- Upper face of a scissor fork that lifts pallets; in travel it also hangs the fork in its slot.
- Datum: fork centreline x = 0, vehicle front y = 0 with the fork home, hall floor z = 0.
- Pallet: end cross boards at y 185 to 330 and 1,240 to 1,385, entry 95 high.
- Two 8 mm webs are welded below, outer faces at x ±59.7, y 271 to 1,281.
- Steel rollers, 19 in diameter and 9.5 wide, run against the underside at x ±41.2 to ±50.7, up to 2.5 kN each. Their crown is at z 86.
- The fork's wheels, 80 in diameter, stand beside the webs at x ±60.5 to ±76.3, with axles at y 426, 769, 900 and 1,243, z 40. For travel they rise by 10, so their crowns reach z 90. Outside them the fork's sides reach x ±86.5 and keep pallet blocks out there.
- Travel supports: x ±88 to ±100, top z 85.3 from y 15 to 1,261, then a 30° ramp down toward y 1,301. The fork weighs 42 kg.
- On the right a drag chain's trough lies in the slot from x 64 outward, z 96 to 108, y 80 to 815. The guides must stay clear of it.
- The slot is 204 wide. The fork lifts only when run out by 160 or more, past an edge at y 407. A bumper begins at y 1,305.
- 600 a year.

Two things settle the material. Only 4 mm fits between the rollers and a top at z 90, and the rollers press on a line: 2.5 kN over 8.5 mm at a radius of 9.5 gives about 1,070 MPa of contact stress. Mild steel would be dented; 450 HB plate stands it without hardening after welding.

The plate runs from y 265 to 1,303. That puts over 60 under each end board, and the front still clears the edge at 407 by 18 when the fork is out by 160. It is 119 wide, flush with the webs.

Four guides reach out to x ±96 and overlap the travel supports by 8. They sit at y 480 and 1,080 on the left, 848 and 1,080 on the right. Each tapers at 30° to a 10 mm tip, so it slides past pallet blocks and doesn't catch. All of it is one flat laser-cut outline.

CAD program (OpenSCAD, mm):

```openscad
// Top plate. Its tapered guides rest on rack and support bar while the scissors lift the wheels for travel.

$fn = 96;

PLATE = 5;
FORK_TOP = 90;  // enters a pallet pocket of 95
TOP_T = 4;
TRACK_X = 51.7;
RAIL_X = 76.5;
TRACK_T = 8;
TOP_HALF_W = TRACK_X + TRACK_T;
TOP_YS = [265, 1303];
TOP_CORNER = 6;
GUIDES = [[-1, 480], [1, 848], [-1, 1080], [1, 1080]];  // side, y
GUIDE_X = 96;
GUIDE_FLAT = 10;
GUIDE_RAMP = 30;

root = RAIL_X + PLATE;
ramp = GUIDE_FLAT / 2 + (GUIDE_X - root) / tan(GUIDE_RAMP);

// A rectangle between two corners.
module span(u0, u1, v0, v1, radius) {
    translate([u0 + radius, v0 + radius])
        offset(r = radius)
            square([u1 - u0 - 2 * radius, v1 - v0 - 2 * radius]);
}

// A tapered guide on side s, rooted inside the plate.
module guide(s) {
    polygon([
        [s * TRACK_X, -ramp],
        [s * root, -ramp],
        [s * GUIDE_X, -GUIDE_FLAT / 2],
        [s * GUIDE_X, GUIDE_FLAT / 2],
        [s * root, ramp],
        [s * TRACK_X, ramp]
    ]);
}

translate([0, 0, FORK_TOP - TOP_T])
    linear_extrude(height = TOP_T)
        union() {
            span(-TOP_HALF_W, TOP_HALF_W, TOP_YS[0], TOP_YS[1], TOP_CORNER);
            for (g = GUIDES)
                translate([0, g[1]])
                    guide(g[0]);
        }
```
